The owner of a robot vacuum reaches its 195 g battery from below through one cover, 100,000 a year, which also closes the battery's pocket against the suction mouth next to it and may have to bear the robot's 21 N on a door sill. From the floor point under the robot's centre (x right, y forward, z up), the chassis has a recess from z 10 to 11.6, x ±72.7, y 55.8 to 85.2, with two bays for screw ears that narrow from 13.4 to 8.8 mm at y 91.2, bosses with 1.8 mm holes at (±50, 87), z 13.3, in wells of 7.8 mm, and slots at x ±65, 10.8 mm wide, over a floor edge at y 55.8 whose top is at z 11.9. The pocket spans y 63.8 to 84.2 and the pack starts at z 14.4; the mouth, x ±38, has its front face at y 65 at the belly, leaning rearward as it rises, and the wall between mouth and pocket ends at z 14.4. Brushes need 28.5 mm of radius round (±97, 92), in dishes that widen to a radius of 32.5 mm at the belly.

The cover is a moulded ABS plate, 1.6 mm thick, flush with the belly so that sills slide past. Over the 20.4 mm pocket, 21 N spread on 40 mm of width gives 21 × 20.4 / 4 / 17 = 6 MPa, which ABS carries easily.

Two tabs, 10 mm wide, hook 2 mm over the chassis's floor at the rear, so only two screws are needed. These sit in cups on ears at the front, with their heads sunk below the surface. Once they are out, the squeezed foam pads, 4 mm thick when free, push the front edge out by up to 1.2 × 29 / 18 = 1.9 mm, where a nail gets hold of it. The shallow nail groove is closed all round, so it can't lift the cover; it only helps to push it forward off its tabs.

The plate is cut out round the mouth. Along that edge a lip rises to z 14.3, continues the mouth's sloping front face, and laps under the pocket's wall. Without it, the mouth would suck false air through the pocket, and dirt could reach the battery.

Two round cut-outs clear the brushes. Between plate and pack 2.8 mm remain, enough for squeezed foam pads that stop the pack from rattling.

The model, in build123d:

```python
"""Battery cover."""

from functools import cache
from math import atan2, degrees, hypot, radians, tan
from build123d import *

DRAFT = 1
BELLY = 10
LEDGE = 16.3
SEAM = 44
RECESS = 1.6
CLEAR = 2.5
MOUTH_X, MOUTH_FRONT, MOUTH_REAR = 38, 65, 40.5
SILL = 26
LINTEL = 39
NOSE_LEAN = 10
NOZZLE_Y = 39.5
COVER_X, COVER_REAR, COVER_FRONT, COVER_SCREW = 72.5, 56, 85, (50, 87)
COVER_SEAT = 11.9
COVER_CUP = 13.3
PACK_Y = 74
POCKET = (135, 20.4)
LIP_X, LIP_REAR, LIP_TOP = MOUTH_X + 1, 61.9, 14.3  # the cover's lip between mouth and pocket
TAB_X, TAB_W, TAB_REACH, TAB_LEDGE = 65, 10, 2.2, BELLY + 1.9  # the cover's rear tabs
BRUSH_AT = (97, 92)
DISH_R = 33
ADD = Mode.ADD
CUT = Mode.SUBTRACT


def pair(*points):
    return [(side * x, y) for x, y in points for side in (1, -1)]


def slope(angle):
    return tan(radians(angle))


def nozzle_face(z):
    return NOZZLE_Y + (z - SILL) * slope(NOSE_LEAN)


def outline(points, radius=0):
    """A polygon; a third number at a point rounds that corner."""
    clockwise = sum(a[0] * b[1] - b[0] * a[1] for a, b in zip(points, [*points[1:], points[0]])) < 0
    with BuildSketch() as sketch:
        Polygon(*[p[:2] for p in (points[::-1] if clockwise else points)], align=None)
        for x, y, *own in points:
            if r := own[0] if own else radius:
                fillet(sketch.vertices().sort_by_distance((x, y, 0))[0], r)
    return sketch.sketch


def rect(x0, x1, y0, y1, radius=0):
    return outline([(x0, y0), (x1, y0), (x1, y1), (x0, y1)], radius)


def disc(r, at=(0, 0)):
    with BuildSketch() as sketch, Locations(at):
        Circle(r)
    return sketch.sketch


def bar(a, b, width):
    """A strip with round ends from a to b."""
    with BuildSketch() as sketch, Locations(((a[0] + b[0]) / 2, (a[1] + b[1]) / 2)):
        SlotCenterToCenter(hypot(b[0] - a[0], b[1] - a[1]), width, rotation=degrees(atan2(b[1] - a[1], b[0] - a[0])))
    return sketch.sketch


def drafted(sketch, z0, z1, draft=DRAFT):
    """The sketch, extruded from z0 to z1; it narrows on the way."""
    solids = []
    for face in sketch.faces():
        face = face if face.normal_at().Z > 0 else -face
        way = (0, 0, abs(z1 - z0))
        solid = Solid.extrude_taper(face, way, draft) if draft else Solid.extrude(face, way)
        solids.append(Pos(0, 0, z0) * (solid if z1 > z0 else solid.mirror(Plane.XY)))
    return solids


def pad(sketches, z0, z1, draft=DRAFT, mode=ADD, at=Location()):
    sketches = sketches if isinstance(sketches, list) else [sketches]
    add([at * solid for sketch in sketches for solid in drafted(sketch, z0, z1, draft)], mode=mode)


def revolved(section):
    return Solid.revolve(Plane.XZ * outline(section).face(), 360, Axis.Z)


def turn(section, points=((0, 0),), mode=ADD, at=Location()):
    """Revolves a section of (r, z) about an upright axis at each point."""
    solid = revolved(section)
    add([at * Pos(x, y) * solid for x, y in points], mode=mode)


def post(d, z0, z1, points=((0, 0),), draft=DRAFT, mode=ADD, at=Location()):
    turn([(0, z0), (d / 2, z0), (d / 2 - abs(z1 - z0) * slope(draft), z1), (0, z1)], points, mode, at)


def bore(d, z0, z1, points=((0, 0),), lead=0.3, at=Location(), draft=0):
    """A hole from its mouth at z0 to z1, with a lead-in chamfer."""
    mouth = [(d / 2 + lead, z0), (d / 2, z0 + (lead if z1 > z0 else -lead))] if lead else [(d / 2, z0)]
    turn([(0, z0), *mouth, (d / 2 - abs(z1 - z0) * slope(draft), z1), (0, z1)], points, CUT, at)


def crosswise(sketch, x0, x1):
    """A sketch of (y, z), extruded along x."""
    return Solid.extrude(Plane.YZ.offset(x0) * sketch.face(), (x1 - x0, 0, 0))


DISH = [(0, BELLY - 1), (DISH_R + 5, BELLY - 1), (27, BELLY + 1, 10), (21.5, LEDGE, 3), (0, LEDGE)]


def mouth_duct():
    """The air's way from the mouth to the nozzle."""
    rear = MOUTH_REAR + (SILL - BELLY) * slope(0.7)
    duct = outline([(MOUTH_REAR, BELLY), (MOUTH_FRONT, BELLY), (nozzle_face(LINTEL), LINTEL), (36, LINTEL), (36, SILL), (rear, SILL)])
    return crosswise(duct, -50, 50) & drafted(rect(-MOUTH_X, MOUTH_X, 20, MOUTH_FRONT, 6), BELLY, SEAM, 0.7)[0]


def cover_ear(x, grow=0):
    root, tip = COVER_FRONT - 1, COVER_SCREW[1] + 4 + grow
    return outline([(x - 6.5 - grow, root), (x + 6.5 + grow, root), (x + 4.2 + grow, tip, 2), (x - 4.2 - grow, tip, 2)])


@cache
def make_battery_cover():
    with BuildPart() as part:
        with BuildSketch(Plane.XY.offset(BELLY)):
            add(rect(-COVER_X, COVER_X, COVER_REAR, COVER_FRONT, 1.3))
            add([cover_ear(x) for x, _ in pair(COVER_SCREW)])
            add([disc(28.5, p) for p in pair(BRUSH_AT)], mode=CUT)
        extrude(amount=RECESS)
        turn(DISH, pair(BRUSH_AT), CUT)
        post(7.4, BELLY, COVER_CUP, pair(COVER_SCREW), 0)
        pad(rect(-POCKET[0] / 2, POCKET[0] / 2, 60, PACK_Y + POCKET[1] / 2 - 1), BELLY + RECESS, 14, 0, CUT)
        # A lip carries the mouth's front face up, and laps under the pocket's wall
        lip = outline([(LIP_REAR, BELLY + RECESS), (LIP_REAR + 5, BELLY + RECESS), (LIP_REAR + 2.7, LIP_TOP), (LIP_REAR, LIP_TOP)])
        add(crosswise(lip, -LIP_X, LIP_X))
        add(mouth_duct(), mode=CUT)
        # Two tabs hook over the chassis's floor and hold the rear edge
        root, under, over = BELLY + RECESS - 0.2, TAB_LEDGE + 0.1, TAB_LEDGE + 1.7
        tab = outline([
            (COVER_REAR + y, z)
            for y, z in ((0, root), (2.3, root), (2.2, over), (0.6 - TAB_REACH, over), (-TAB_REACH, under + 0.8), (-TAB_REACH, under), (0, under))
        ])
        add([crosswise(tab, x - TAB_W / 2, x + TAB_W / 2) for x in (TAB_X, -TAB_X)])
        bore(4.8, BELLY, COVER_SEAT, pair(COVER_SCREW), 0.2)
        bore(CLEAR, COVER_SEAT, COVER_CUP, pair(COVER_SCREW), 0)
        pad(bar((0, COVER_FRONT - 7.8), (0, COVER_FRONT - 3.3), 4.5), BELLY, BELLY + 0.5, 30, CUT)  # nail groove
    return part.part


result = make_battery_cover()
```
